When power fails, a spring lifts this part between the arms of a star on a motor shaft and locks a robot joint. A solenoid pulls it back. Heights are from the plate that carries the brake.

- It slides in a hardened bush, 5 mm bore and 8 mm outside, from −9 to +3. The bush stands 28.5 mm from the shaft's axis.
- The star has three arms, 6 mm wide with 1 mm corner radii, on a 51 mm tip circle. It lies from 5.5 to 7.5.
- The solenoid's plunger has a 3 mm bore, 6 deep. Its end face is at 4.8 when pulled in, and rises 2.5.
- The spring is 9.5 mm outside, stands round the bush, and is 3.2 high when pulled in.
- The solenoid's legs stand 11 mm apart about the axis.
- The star slips at 1.6 N m at most.
- 3,600 a year.

The pin's axis lies 3 mm outside the star's tips, so a plain stem would miss them. A 10 mm collar reaches 2 mm behind the tips and still clears the solenoid's legs by 0.5 mm a side.

The collar fills the height between spring and plunger, 3.2 to 4.8. Pulled in, it lies 0.7 mm under the star. Lifted 2.5 mm, it stands wholly within the star's thickness.

An arm's rounded corner pushes with a lever of 20 mm, so 1.6 N m gives 80 N. That acts 3.8 mm above the bush's chamfer: 80 × 3.8 / 12 mm³ = 25 MPa in the stem. Wear and knocks matter more than strength, so the pin is turned from 42CrMo4 and hardened, and its stem is ground to 4.96 mm.

The stem still has 9.1 mm in the bush when lifted, which keeps it from tilting and jamming. A 0.5 mm fillet eases the corner under the collar. On top, a 2.9 mm tang is bonded into the plunger.

The model, in OpenSCAD:

```openscad
// Brake pin.

$fn = 96;

BOND = 0.1;  // for adhesive, on the diameter
LEAD = 0.3;  // lead-in chamfer
PLATE_THICK = 9;
BRAKE_PIN = 5;
BRAKE_COLLAR = 10;
BRAKE_SPRING = 3.2;
PLUNGER_BORE = 3;
PIN_PLAY = 0.04;
PIN_FILLET = 0.5;

grinding = 0;

stem = BRAKE_PIN - PIN_PLAY + grinding;
foot = 0.4 - PLATE_THICK;
top = BRAKE_SPRING + 1.6;
tang = PLUNGER_BORE - BOND;

// Half a section about Z, as [radius, z].
module half_section() {
    lead = LEAD + grinding / 2;
    r = PIN_FILLET - grinding / 2;
    steps = $fn / 4;

    polygon(concat(
        [[0, foot], [stem / 2 - lead, foot], [stem / 2, foot + lead]],
        // fillet under the collar
        [for (i = [0:steps])
            let (a = 180 - 90 * i / steps)
            [stem / 2 + r + r * cos(a), BRAKE_SPRING - r + r * sin(a)]],
        [[BRAKE_COLLAR / 2, BRAKE_SPRING], [BRAKE_COLLAR / 2, top]],
        [[tang / 2, top], [tang / 2, top + 5 - LEAD], [tang / 2 - LEAD, top + 5], [0, top + 5]]
    ));
}

rotate_extrude() half_section();
```
